Each of our three axes has an open toothed belt whose two ends are fixed to a flat anchor bar. This part holds one end against the bar. That makes six a machine, 1800 a year.

- Belt: HTD 3M, 15 mm wide, teeth 1.17 mm high at 3 mm pitch. Its smooth back lies on the bar and its teeth face this part.
- Bar: 6 mm thick, with two 3.4 mm holes for M3 screws, 10.5 mm to each side of the belt's centreline. The screws come through from the far side, and only that side can be reached.
- The neighbouring belt end is held 27 mm further along, centre to centre.
- Across the belt there is room for 15 mm one way and 14 mm the other. The returning strand runs 18 mm from the bar.

Each strand of the belt is tensioned to 110 N. When the motor stalls with its axis at home, the short strand to the pulley takes up to 190 N more, so the belt pulls with up to 300 N. It must not creep, since nothing measures the table's position.

Friction alone could creep, so the teeth must lock. I mill seven grooves at the belt's own 3 mm pitch; 300 N over seven teeth is 43 N each.

The block is 23 x 27 x 5 mm in 6061-T6. The 23 mm leaves 4 mm to the neighbouring clamp. Grooves are 2 mm wide, 17 mm long overall and 1.3 mm deep, 0.13 mm more than a tooth. An HTD 3M tooth is about 1.8 mm wide at its root, so in a 1.6 mm groove it jams before the lands between the grooves reach the belt. In these the lands, 1 mm wide, press on the belt and the tooth tips don't carry the clamping force. The grooves' straight part is 15 mm long, the full width of the belt; beyond it each groove ends in the cutter's radius.

Since a nut couldn't be held on this side, the two holes are tapped M3 right through. At 21 mm apart they stand just outside the groove ends. 3.7 mm of metal remains under the grooves. A moulded part would need a tool for a few grams of plastic, and would give softer threads.

The model, in build123d:

```python
"""Belt clamp."""

from math import radians, tan
from typing import NamedTuple
from build123d import *

RIGHT = (1, 0, 0)
REAR = (0, 1, 0)
DOWN = (0, 0, -1)
BOTH = (-1, 1)
UNDER = (Align.CENTER, Align.CENTER, Align.MAX)
G18, G14 = 9.73, 13.16  # ISO 228 pipe threads G1/8 and G1/4
PITCH = {3: 0.5, 4: 0.7, 5: 0.8, 6: 1, 8: 1.25, G18: 0.907, G14: 1.337}
REAM_LEAD = 0.5
BELT_PITCH = 3
CLAMP_LENGTH = 23
CLAMP_HEIGHT = 27
CLAMP_THICK = 5
CLAMP_FIX = 10.5
GROOVE_WIDTH, GROOVE_DEPTH, GROOVE_LENGTH, GROOVES = 2, 1.3, 17, 7  # an HTD 3M tooth is about 1.8 wide at its root


class Holes(NamedTuple):
    """Like holes: where their mouths lie, the way in, and the depth of the full diameter or of the thread."""
    points: list
    along: tuple
    d: float
    depth: float
    through: bool = True
    tap: float = 0
    sink: float = 0
    bore: tuple = None
    reamed: bool = False

    @property
    def drilled(self):
        return self.depth + (0 if self.through else 3 * PITCH[self.tap] if self.tap else REAM_LEAD * self.reamed)

    @property
    def drill_d(self):
        """What the drill makes, ahead of a reamer; over 13, drills come in half millimetres."""
        return self.d if not self.reamed else round(self.d - 0.2, 1) if self.d < 13 else round(self.d) - 0.5

    def seats(self, lift=0):
        """A place at each mouth, lifted out of the hole by so much, with z pointing out."""
        out = -Vector(self.along)
        across = RIGHT if abs(out.X) < 0.5 else REAR
        return [Plane(Vector(point) + out * lift, x_dir=across, z_dir=out).location for point in self.points]

    def exits(self, lift=0):
        """The same at the far end of each hole."""
        return [seat * Rot(180, 0, 0) for seat in self.seats(-self.depth - lift)]


def tapped(size, depth, along, points, through=False):
    return Holes(points, along, round(size - PITCH[size], 1), depth, through, tap=size)


CLAMP_HOLES = tapped(3, CLAMP_THICK, DOWN, [(0, s * CLAMP_FIX, 0) for s in BOTH], True)


def half_section(*points):
    """A sketch to revolve about z, from (radius, z) points."""
    with BuildSketch(Plane.XZ) as half:
        Polygon(*points, align=None)
    return half.sketch


def hole_form(holes):
    """The room that drill, tap and counterbore leave, with its mouth at the origin."""
    r = holes.drill_d / 2
    with BuildPart() as form:
        Cylinder((holes.tap or holes.d) / 2, holes.depth + 0.01 * holes.through, align=UNDER)
        if not holes.through:
            revolve(half_section((0, 0), (0, -holes.drilled - r * tan(radians(31))), (r, -holes.drilled), (r, 0)), Axis.Z)
        if holes.sink:
            Cone(r, holes.sink / 2, holes.sink / 2 - r, align=UNDER)
        if holes.bore:
            Cylinder(holes.bore[0] / 2, holes.bore[1], align=UNDER)
    return form.part


def drill(*sets):
    """Cuts sets of holes in the piece that is being built."""
    for holes in sets:
        form = hole_form(holes)
        add([seat * form for seat in holes.seats()], mode=Mode.SUBTRACT)


with BuildPart() as clamp:
    Box(CLAMP_LENGTH, CLAMP_HEIGHT, CLAMP_THICK, align=UNDER)
    with BuildSketch():
        with GridLocations(BELT_PITCH, 0, GROOVES, 1):
            SlotOverall(GROOVE_LENGTH, GROOVE_WIDTH, rotation=90)
    extrude(amount=-GROOVE_DEPTH, mode=Mode.SUBTRACT)
    drill(CLAMP_HOLES)

result = clamp.part
```
